A screw clamps a drone's fin across the end of a thin aluminium tail tube. Something inside the tube must keep it from being crushed.

Requirements
- Tube bore: 30 mm, wall 1 mm. The plug goes in from the rear end.
- The M5 screw crosses the tube on its axis, horizontally, 25 mm from that end.
- It can clamp with about 1 kN.
- Servo leads, 3 mm thick, run along the tube and must pass the screw; their lines are 6 to 6.5 mm below the axis.
- Mass counts double here, at the far end of the aircraft.
- 120 pieces a year.

A solid plug would stop the crushing and the leads as well. So I put material only where the screw pushes: a flat bar across the tube, 8.4 mm tall and 18 mm long, inside a ring with a 2 mm wall. The ring centres the bar and gives glue a surface all round.

The screw runs lengthwise through the bar in a 5.5 mm hole. What is left of the bar's section is about 127 mm², so 1 kN presses it with 8 MPa, which nylon carries easily.

Above and below the bar is a free height of almost 9 mm. The leads pass below, between the bar's lower face, 4.2 mm under the axis, and the ring.

At 29.9 mm across, the plug has 0.05 mm all round for glue. Powder printing can miss its size by 0.2 mm, so each plug is sanded until it slides into the bore. It is printed from PA12 powder: light, with no tool, and with the open sections made in one go.

The part in build123d (millimetres):

```python
"""Tube plug."""

from functools import cache
from build123d import *

BOND = 0.1
COLLAR_BOLT_X = -1005
TAIL_TUBE = (32, 30)
TAIL_TUBE_END = -1475
TAIL_BOLT_XS = (-1450, -1580)


def rod(d, start, way, length):
    return Solid.make_cylinder(d / 2, length, Plane(start, z_dir=way))


TAIL_TUBE_HOLES = [(COLLAR_BOLT_X - TAIL_TUBE_END, (1, 0, 0)), (TAIL_BOLT_XS[0] - TAIL_TUBE_END, (0, 1, 0))]


@cache
def make_tube_plug():
    """Keeps the fin's screw from crushing the tail tube, and lets the cables pass below it.

    z runs forward along the tube from its rear end, and x points up.
    """
    screw_z, r = TAIL_TUBE_HOLES[1][0], (TAIL_TUBE[1] - BOND) / 2
    with BuildPart() as piece:
        with BuildSketch(Plane.XY.offset(screw_z - 9)):
            Circle(r)
            Circle(r - 2, mode=Mode.SUBTRACT)
            Rectangle(8.4, 2 * r - 2)
        extrude(amount=18)
        add(rod(5.5, (0, -r, screw_z), (0, 1, 0), 2 * r), mode=Mode.SUBTRACT)
    return piece.part


result = make_tube_plug()
```
